Behind a mower's engine, a 5 mm upright wall has an opening through which dealers reach the drive belts. It needs a cover that keeps fingers out and grass off the pulleys. From the centreline (x) and the floor (z), the opening runs from x = −195 to 75 and z = 198 to 318. M8 threads stand in the wall at x = −208 and 88, z = 258. The wall's outer face is flat from the deck at z = 180 up to z = 327, where it bends away. A bolt head 22 mm across sits at x = −250, z = 205, and a cable grommet of the same width at x = 130, z = 272. The cover bears no load beyond a knock, and it gets wet. One a machine makes 150 a year.

With flat wall all round the opening, the cover can be a plain sheet. It is 2 mm S235, laser-cut to 320 × 136 mm with 6 mm corners, left unfolded, and painted black against rust. The sides lap the wall by 25 mm, which makes room for the bolts and still leaves 19 mm to the bolt head and the grommet. Above and below the lap is only 8 mm, because the wall's bend begins just over the top edge and the deck lies 10 mm under the lower one. Two 9 mm holes at half height hold it, so a dealer undoes two M8 bolts and no more. It sheds grass but does not seal against water.

CAD program (CadQuery, mm):

```python
"""Belt hatch, drawn lying flat: x runs from the centreline, y is the height above the floor, and z is the sheet's thickness."""

import cadquery as cq

CLEAR = {4: 4.5, 6: 6.6, 8: 9, 10: 11, 12: 13.5}  # ISO 273 medium
HATCH, HATCH_LAP, HATCH_T = (-195, 75, 198, 318), 25, 2  # way to the belts in the engine plate's rear wall
HATCH_BOLTS = [(x, (HATCH[2] + HATCH[3]) / 2) for x in (HATCH[0] - 13, HATCH[1] + 13)]


def block(x0, x1, y0, y1, z0, z1, corner):
    return (
        cq.Workplane("XY", origin=((x0 + x1) / 2, (y0 + y1) / 2, z0))
        .rect(x1 - x0, y1 - y0)
        .extrude(z1 - z0)
        .edges("|Z")
        .fillet(corner)
    )


def holes(spots, d, depth=14):
    """Holes that reach depth to either side of the plane."""
    return cq.Workplane("XY").pushPoints(spots).circle(d / 2).extrude(depth, both=True)


result = block(
    HATCH[0] - HATCH_LAP, HATCH[1] + HATCH_LAP, HATCH[2] - 8, HATCH[3] + 8, 0, HATCH_T, 6
).cut(holes(HATCH_BOLTS, CLEAR[8]))
```
